- Covers a helicopter's motion sensor, keeping the rotor's downwash and knocks off it.
- Datum: the face of the foam pad that the sensor stands on. The pad is upright, 32 mm wide and 40 mm high, with its corners rounded to 8 mm.
- Sensor: 22 mm wide, 28 mm high, 15 mm deep, in the pad's middle. The cover must not touch it, or it will pass on vibration.
- A flat ribbon, 5 mm wide and 1.2 mm thick, leaves downward, its middle 13.5 mm off the pad. Only its far end has a plug, about 11 x 5 mm.
- Adhesive tape runs round the cover's sides, from 1 to 12 mm off the pad. A second tape goes right over the cover to the wooden strip behind the pad, and holds it, so no sharp edges.
- No other load. Light, and easy to take off.
- One needed this year.

A light shell held by tape needs no fixings of its own. I print it in ABS with 1.2 mm walls, standing on its open rim, so the sides need no support and only the roof and the 9 mm over the ribbon's slot have to bridge.

The rim matches the pad, 32 x 40 mm with 8 mm corners. The depth is 23 mm. Inside, that leaves 3.8 mm beside the sensor, 4.8 mm above and below it, and 6.8 mm in front, so the cover can shift on its foam without touching.

The outer edges are rounded to 7.5 mm, which lets the second tape lie smoothly and narrows the flat part of the roof to be bridged to about 17 mm.

The ribbon leaves through a slot in the lower wall, 9 mm wide, which runs from the rim to 14.7 mm off the pad. The cover slides over the ribbon with the plug in place. The ribbon's plug, about 11 x 5 mm, wouldn't go through a closed slot of 9 x 2.4 mm: the cover couldn't be put on or taken off unless the plug was taken off its wires.

The tape round the sides then closes the slot from 1 to 12 mm off the pad. The ribbon's near face is 12.9 mm off the pad, so the tape doesn't trap it. To take the cover off, this tape is first peeled from the slot.

CAD program (CadQuery, mm):

```python
"""Sensor pod. Open toward its foam pad, whose face lies on z = 0 with y upward; the ribbon leaves through the slot below, on -y."""

import cadquery as cq

POD = (23, 32, 40)
POD_R = 8
POD_WALL = 1.2
POD_TAPE_X = (1, 12)

POD_CABLE_Z = POD_TAPE_X[1] + 1.5

depth, width, height = POD


def skin(inset):
    """The pod's rounded block, drawn in by inset on every side but the open one."""
    return (
        cq.Workplane("XY")
        .box(width - 2 * inset, height - 2 * inset, depth - inset, centered=(True, True, False))
        .edges("|Z")
        .fillet(POD_R - inset)
        .faces(">Z")
        .edges()
        .fillet(POD_R - 0.5 - inset)
    )


# open at the rim: the ribbon's plug wouldn't go through a closed slot
slot = (
    cq.Workplane("XY", origin=(0, -height, 0))
    .box(9, height, POD_CABLE_Z + 1.2, centered=(True, False, False))
)

result = skin(0).cut(skin(POD_WALL)).cut(slot)
```
